Design the rigid socket of a below-elbow prosthesis. It joins the wearer's stump to the forearm and follows a new scan for each of 100 wearers a year. Heights count from the middle of the wrist ring, y backward from the forearm's axis.
- Inside: a 2 mm soft liner, closed at height 106, hung on two 16 mm buttons, in front at 152 and behind at 131. Two 4 mm sleeve nuts keep its brim, one at each side at height 233, tilted up 22 degrees, each with an M3 screw and a 7 mm washer outside.
- Two electrodes, 18 x 27 x 9.5 mm, at x ±19.2, y 4, height 138, leaning 9 degrees. Each has side tabs and an 8 x 12 x 3 mm foam cushion behind it, and must not fall inward.
- Below: a forearm shell whose inner face lies 2.7 mm under the forearm's surface.
- In front: a 1.8 mm hatch on foam tape pressed to 0.7 mm, meeting you at y -19, with M2.5 screws at x ±22, height 114, and 5 x 2 mm magnets at x ±24, height 147.
- A 33 x 20 mm battery must pass out through the bottom.

A bag on the level hand bends the arm with 33 N m at height 114. Expect sweat.

No two stumps match, so a mould is out: the cuff is printed solid in PETG, brim down. That puts the bending across the layers, the weak direction.

A closed 3 mm lap inside the forearm shell would see under 4 MPa from 33 N m, but the hatch opening breaks the tube. The skirt is therefore 4 mm thick and grows to 5.8 at the sides and back. Its lap steps in 2.8 mm to enter the shell, which leaves 3 mm at the sides and back, and 1.2 in front. The skirt runs on under the hatch to the plane at y -19, with a 4.5 mm thick gusset at each lower corner.

A 2 mm cup, joined to the skirt near the top, backs the soft liner, with two 16 mm holes for its buttons. Each electrode's tabs pass notches, then slide 4.2 mm down behind two rails, so it can't come out toward the stump. The cup's end is open, 33.8 mm wide, with a ledge for a loose floor, and the battery passes through. Lugs take the hatch's screws and magnets.

The part in build123d (millimetres):

```python
"""Cuff. The rigid socket: its cup backs the liner all over, inside a skirt that carries the forearm shell and the hatch."""

import functools
import math
from build123d import *

CUT = Mode.SUBTRACT
METRIC = {2: (0.4, 1.6, 2.2, 4.6), 2.5: (0.45, 2.05, 2.7, 5.8), 3: (0.5, 2.5, 3.2, 6.9), 4: (0.7, 3.3, 4.3, 9.2)}
LEAD_IN = 0.3  # chamfer at the mouth of the hatch screws' holes
FOREARM = [(12.5, 27.4, 27.4, 27.4), (26, 28.4, 28.4, 28.4), (57, 30.8, 31, 31), (82, 32.8, 33, 33),
           (106, 34.8, 35, 35), (130, 36.5, 37, 37), (150, 37.3, 38, 39), (166, 37.3, 38.5, 41),
           (180, 39, 39.5, 42), (202, 41.5, 40.5, 42.5), (222, 39.5, 39, 41), (240, 33, 35, 37), (250, 27, 32, 33)]
TRIM = [(-200, 229), (-180, 228), (-160, 229), (-130, 237), (-85, 243), (-50, 238), (-28, 218), (-12, 195), (-2, 187),
        (8, 185), (18, 187), (28, 196), (41, 216), (60, 237), (90, 242), (130, 235), (160, 229), (180, 228), (200, 229)]
CUFF_WALL, SKIRT_WALL, HATCH_WALL, SHELL_WALL = 3, 4, 1.8, 1.8
SHELL_STEP = 0.9
SHADOW_GAP = 2
BOND = 0.1
CUFF_EDGE = [(-45, 22), (-31, 57), (-17, 87), (0, 117), (16, 131), (50, 136)]  # lower edge from the side: y, z
CUFF_LAP, GAP_DEPTH = 14, 1.9  # the lap lies inside the forearm shell, and steps up to the floor of the shadow gap
SKIRT_BAND, SKIRT_TAPER = [(0, 0, 152), (38, 0, 152), (53, 1.8, 152), (82, 1.8, 152), (120, 1.8, 137), (180, 1.8, 139)], 15
HATCH_EDGE = [(-48, 66), (-33, 83), (-24, 95), (-14, 114), (-6.5, 136), (-5, 149), (-10, 158), (-22, 165), (-38, 172.5),
              (-48, 177)]
HATCH_LEDGE, HATCH_GAP = 3.5, 0.3
HATCH_SILL, GUSSET, GUSSET_T = -19, [(18.6, 114), (18.6, 104), (21, 90), (32, 90), (32, 114)], 4.5
GASKET_FITTED = 0.7
HATCH_MAGNETS = [(x, HATCH_SILL, 147) for x in (-24, 24)]  # where each pair meets
HATCH_SCREWS, HATCH_SEAT, HATCH_BOSS, HATCH_ACCESS = [(x, HATCH_SILL, 114) for x in (-22, 22)], 7, 6, 5  # driven from the back
NUT_BOSS = 8.6
MAGNET_D, MAGNET_H, MAGNET_BOSS = 5, 2, 8
LINER_END = 106
LINER_DOME = 124
LINER_ROOM = [(106, 12.7, 16.7, 11), (124, 12.7, 16.7, 9.4), (138, 12, 14.5, 7), (152, 10.2, 10.4, 4.9), (166, 4.2, 4.2, 2),
              (184, 0, 0, 0), (250, 0, 0, 0)]
CUP_WALL, CUP_ROOT = 2, [(0, 164), (30, 164), (90, 162), (150, 152), (180, 152)]  # where the rigid cup leaves the cuff
CUP_END = [(101, 19, -14, 14, 4.5), (106, 19.2, -14.2, 16, 4.5), (112, 19.8, -15.2, 20.6, 3.6), (118, 21.5, -17.8, 24.6, 2.5)]
SOCKET_FLOOR, FLOOR_Z = (33.8, 23.6, 5.4), (103, 113)
ANCHORS, ANCHOR_D = [(0, 152, 20), (180, 131, 12)], 16  # the liner's buttons in the cup: angle, height, lean
WING_SCREW_Z = 233
WING_LEAN = 22
WING_WASHER = (7, 3.2, 0.5)
ELECTRODE, ELECTRODE_R = (18, 27, 9.5), 4  # standard myoelectrode
ELECTRODE_AT = (19.2, 4, 138)
ELECTRODE_LEAN = 9
TAB_Y, TAB_W, TAB_OUT, TAB_Z, TAB_SLIDE, TAB_SUNK = (-6, 5), 2.4, 1.8, (3.4, 5), 4.2, 0.6
ELECTRODE_PLAY = 0.4
ELECTRODE_GIVE = 1
ELECTRODE_EDGE = 1.5
CUSHION = (8, 12, 3)
CUSHION_FITTED = 2.2
BATTERY = (33, 20, 57)
BATTERY_R = 4


def sin(a):
    return math.sin(math.radians(a))


def cos(a):
    return math.cos(math.radians(a))


ELECTRODES = [Pos(s * ELECTRODE_AT[0], *ELECTRODE_AT[1:]) * Rot(0, 0, s * 90) * Rot(90 + ELECTRODE_LEAN, 0, 0) for s in (-1, 1)]


def at(place, x=0, y=0, z=0):
    return list((place * Pos(x, y, z)).position)


def way(place, x=0, y=0, z=0):
    return list((place * Pos(x, y, z)).position - place.position)


def outline(corners):
    """A face through corners (x, y) or (x, y, radius)."""
    points, ends = [Vector(c[0], c[1]) for c in corners], []
    for k, corner in enumerate(corners):
        p, r = points[k], corner[2] if len(corner) > 2 else 0
        a, b = (points[k - 1] - p).normalized(), (points[(k + 1) % len(points)] - p).normalized()
        half = a.get_angle(b) / 2
        back = r * cos(half) / sin(half)
        ends.append((p + a * back, p + (a + b).normalized() * (r / sin(half) - r), p + b * back) if r else (p, p, p))
    return closed(ends)


def closed(ends):
    """The face inside arcs (start, middle, end) and the lines between them."""
    edges = []
    for arc, after in zip(ends, ends[1:] + ends[:1]):
        if (arc[0] - arc[2]).length > 1e-6:
            edges.append(Edge.make_three_point_arc(*arc))
        if (arc[2] - after[0]).length > 1e-6:
            edges.append(Edge.make_line(arc[2], after[0]))
    return Face(Wire(edges))


def across(face, width, y=0):
    """A side view (x, z) extruded across y."""
    return Solid.extrude(Plane.XZ.offset(width / 2 - y) * face, (0, width, 0))


def upright(face, z0, z1):
    return Solid.extrude(Pos(0, 0, z0) * face, (0, 0, z1 - z0))


def edgewise(face, x0, x1):
    """A view (y, z) extruded from x0 to x1."""
    return Solid.extrude(Plane.YZ.offset(x0) * face, (x1 - x0, 0, 0))


def oblong(x0, x1, y0, y1, r=0):
    return outline([(x0, y0, r), (x1, y0, r), (x1, y1, r), (x0, y1, r)])


def centred(w, h, r=0, x=0, y=0):
    return oblong(x - w / 2, x + w / 2, y - h / 2, y + h / 2, r)


def turned(profile):
    """Corners (diameter, z) revolved about z."""
    return Solid.revolve(Plane.XZ * outline([(c[0] / 2, *c[1:]) for c in profile]), 360, Axis.Z)


def hole(d, start, along, depth, point=0, sink=0):
    """Cuts a hole, with a drill's point or a 90 degree countersink if asked."""
    mouth = [(sink, 0), (d, (sink - d) / 2)] if sink else [(d, 0)]
    tip = d / 2 / math.tan(math.radians(point / 2)) if point else 0
    add(Plane(start, z_dir=along) * turned([(0, 0), *mouth, (d, depth), (0, depth + tip)]), mode=CUT)


def smooth(rows, z):
    """The sizes at z, on curves through the rows that never overshoot them."""
    k = min(max(sum(r[0] <= z for r in rows) - 1, 0), len(rows) - 2)
    rate = lambda j, i: (rows[j + 1][i] - rows[j][i]) / (rows[j + 1][0] - rows[j][0])

    def slope(j, i):
        p, q = rate(max(j - 1, 0), i), rate(min(j, len(rows) - 2), i)
        return 2 * p * q / (p + q) if p * q > 0 else 0

    h = rows[k + 1][0] - rows[k][0]
    t = min(max((z - rows[k][0]) / h, 0), 1)
    return [(1 - t) ** 2 * ((1 + 2 * t) * rows[k][i] + t * h * slope(k, i))
            + t * t * ((3 - 2 * t) * rows[k + 1][i] + (t - 1) * h * slope(k + 1, i)) for i in range(1, len(rows[0]))]


def steps(a, b, count):
    return [a + (b - a) * k / count for k in range(count + 1)]


def oval(z, x0, x1, y0, y1, n=2, count=32, start=170):
    """Points round a section; n is 2 for an ellipse, and more for a fuller one."""
    turns = steps(start, start + 360, count)[:-1]
    reach = [(abs(cos(a)) ** n + abs(sin(a)) ** n) ** (-1 / n) for a in turns]
    return [Vector(x0 + x1 + (x1 - x0) * r * cos(a), y0 + y1 + (y1 - y0) * r * sin(a), 2 * z) / 2 for a, r in zip(turns, reach)]


def loop(points):
    return Wire([Edge.make_spline(points, periodic=True, parameters=list(range(len(points) + 1)))])


def lofted(rings):
    return Solid.make_loft([loop(r) for r in rings])


def sewn(skins, caps=()):
    """The solid inside skins, each lofted through its rings, and flat caps."""
    faces = [Shell.make_loft([loop(r) for r in rings], ruled=len(rings) == 2).face() for rings in skins]
    return Solid(Shell(faces + [Face(loop(r)) for r in caps])).fix()


AROUND = steps(-180, 180, 48)[:-1]


def forearm_point(angle, z, inset=0, room=(0, 0, 0), dome=1):
    side, front, back = (size - inset - less for size, less in zip(smooth(FOREARM, z), room))
    return Vector(dome * side * sin(angle), (back - front) / 2 - dome * (back + front) / 2 * cos(angle), z)


def trim(angle):
    return smooth(TRIM, angle)[0]


def rising(z0, t, angle):
    """Heights that run from a level ring at z0 (t = 0) to the trim line (t = 1)."""
    notch = min(h for _, h in TRIM)
    return z0 + (notch - z0) * t + (trim(angle) - notch) * t ** 2


@functools.cache
def forearm_body(inset, z0=12.5, z1=178):
    return lofted([[forearm_point(a, z, inset) for a in AROUND[::2]] for z in steps(z0, z1, 18)])


def skirt_wall(angle, z):
    more, top = smooth(SKIRT_BAND, abs(angle))
    return SKIRT_WALL + more * smooth([(0, 1), (top, 1), (top + SKIRT_TAPER, 0), (250, 0)], z)[0]


def under_cuff(drop):
    """All that lies below the cuff's lower edge, lowered by drop."""
    edge = [(y, z - drop) for y, z in CUFF_EDGE]
    rest = Wire.make_polygon([edge[-1], (edge[-1][0], -9), (edge[0][0], -9), edge[0]], close=False)
    return edgewise(Face(Wire([Edge.make_spline([Vector(p) for p in edge]), *rest.edges()])), -50, 50)


def hatch_zone(inset):
    """All that lies in front of the hatch's edge, drawn in by inset."""
    edge = Edge.make_spline([Vector(p) for p in HATCH_EDGE])
    points = [edge @ t + Vector(0, 0, inset).cross(edge % t) for t in steps(0, 1, 30)]
    return edgewise(Face(Wire([Edge.make_spline(points), Edge.make_line(points[-1], points[0])])), -50, 50)


WING_SCREWS = [Pos(forearm_point(s * 90, WING_SCREW_Z, 0.4)) * Rot(0, s * (90 - WING_LEAN), 0) for s in (-1, 1)]


def liner_point(angle, z, inset=0, dome=1):
    return forearm_point(angle, z, CUFF_WALL + inset, smooth(LINER_ROOM, z), dome)


def liner_wall(inset):
    """Rings of the liner's outer or inner face, from its closed end to the trim line."""
    depth = LINER_DOME - LINER_END - inset
    return ([[liner_point(a, LINER_DOME - depth * cos(turn), inset, sin(turn)) for a in AROUND] for turn in steps(15, 75, 4)]
            + [[liner_point(a, rising(LINER_DOME, t, a), inset) for a in AROUND] for t in steps(0, 1, 14)])


def up_to_root(z0, t, angle):
    """Heights that run from a level ring at z0 (t = 0) to the root of the cup (t = 1)."""
    return z0 + t * (smooth(CUP_ROOT, abs(angle))[0] - z0)


LINER_ANCHORS = [Pos(liner_point(a, z)) * Rot(0, 0, a) * Rot(90 + lean, 0, 0) for a, z, lean in ANCHORS]


def floor_outline(more=0):
    w, d, r = SOCKET_FLOOR
    return centred(w + 2 * more, d + 2 * more, r + more)


def make_block(w, d, high, r=0, edge=0):
    with BuildPart() as block:
        add(upright(centred(w, d, r), 0, high))
        if edge:
            fillet(block.edges().group_by(Axis.Z)[-1], edge)
    return block.part


outer, seat = [[forearm_point(a, rising(35, t, a)) for a in AROUND] for t in steps(0, 1, 24)], liner_wall(0)
skirt = [[forearm_point(a, up_to_root(35, t, a), skirt_wall(a, up_to_root(35, t, a))) for a in AROUND] for t in steps(0, 1, 18)]
cup = [[liner_point(a, up_to_root(LINER_DOME, t, a), -CUP_WALL) for a in AROUND] for t in steps(0, 1, 7)]
end = [*(oval(z, -w, w, front, back, n, len(AROUND), start=90) for z, w, front, back, n in CUP_END), cup[0]]
within = forearm_body(SKIRT_WALL - 0.8)
spared = lofted([[forearm_point(a, z, skirt_wall(60, z - 2) + 0.3) for a in AROUND[::2]] for z in steps(30, 178, 18)])
half, high = (size / 2 + ELECTRODE_PLAY for size in ELECTRODE[:2])
window = make_block(2 * half, 2 * high + TAB_SLIDE, ELECTRODE[2] + ELECTRODE_GIVE + 3, ELECTRODE_R + ELECTRODE_PLAY, ELECTRODE_EDGE)
with BuildPart() as cuff:
    add(sewn([outer, [outer[-1], seat[-1]], seat, end, cup, [cup[-1], skirt[-1]], skirt, [outer[0], skirt[0]]], [seat[0], end[0]]))
    add(under_cuff(CUFF_LAP) - spared, mode=CUT)
    add(under_cuff(SHADOW_GAP - BOND) - forearm_body(SHELL_STEP + SHELL_WALL + BOND), mode=CUT)
    add(under_cuff(0) - forearm_body(GAP_DEPTH), mode=CUT)
    add((hatch_zone(HATCH_LEDGE) & upright(oblong(-60, 60, -60, HATCH_SILL), 0, 200)) - spared, mode=CUT)
    add(hatch_zone(0) - forearm_body(HATCH_WALL + GASKET_FITTED), mode=CUT)
    add([across(outline([(s * x, z) for x, z in GUSSET]), GUSSET_T, HATCH_SILL + GUSSET_T / 2) & within for s in (-1, 1)])
    for x, y, z in HATCH_SCREWS:  # lugs on the cup
        add(across(centred(HATCH_BOSS, HATCH_BOSS - 0.4, 0, x - math.copysign(0.4, x), z), HATCH_SEAT - y, (HATCH_SEAT + y) / 2))
        hole(METRIC[2.5][2], (x, HATCH_SEAT, z), (0, -1, 0), 30, sink=METRIC[2.5][2] + 2 * LEAD_IN)
        hole(HATCH_ACCESS, (x, HATCH_SEAT, z), (0, 1, 0), 12)
        hole(NUT_BOSS + 2 * HATCH_GAP, (x, y, z), (0, -1, 0), 4)
    add(upright(floor_outline(), FLOOR_Z[0], 140), mode=CUT)
    add(upright(centred(SOCKET_FLOOR[0], BATTERY[1] + 0.8, BATTERY_R + 0.4), 90, FLOOR_Z[0]), mode=CUT)
    for x, y, z in HATCH_MAGNETS:  # lugs that grow from the sill
        r = MAGNET_BOSS / 2
        lug = oblong(x - r - 8 * (x < 0), x + r + 8 * (x > 0), z - r, z + r, r)
        add(across(lug, 3.4, y + 1.7) & within)
        hole(MAGNET_D + BOND, (x, y, z), (0, 1, 0), MAGNET_H)
    for place in ELECTRODES:  # rails, window, seats, notches and the cushion's pad
        add([place * upright(centred(3.4, 19, 0, s * (half + 0.7), -0.5), 1.4, TAB_Z[0] + TAB_SUNK) for s in (-1, 1)])
        add(place * upright(centred(*CUSHION), ELECTRODE[2] + 1, 20) & within)
        add([place * Pos(0, TAB_SLIDE / 2, -3) * window,
             *(place * upright(centred(2 * (half + TAB_OUT + ELECTRODE_PLAY), TAB_W + 2 * ELECTRODE_PLAY, y=y + up), floor, 6)
               for y in TAB_Y for up, floor in ((0, TAB_Z[0]), (TAB_SLIDE, -3))),
             place * upright(centred(*(size + 1 for size in CUSHION)), 7, ELECTRODE[2] + CUSHION_FITTED)], mode=CUT)
    for place in LINER_ANCHORS:
        hole(ANCHOR_D, at(place, z=-3), way(place, z=1), 3.5 + CUP_WALL)
    for place in WING_SCREWS:
        hole(4.2, at(place), way(place, z=-1), 8)
        hole(WING_WASHER[0] + 0.4, at(place), way(place, z=1), 3)

result = cuff.part
```
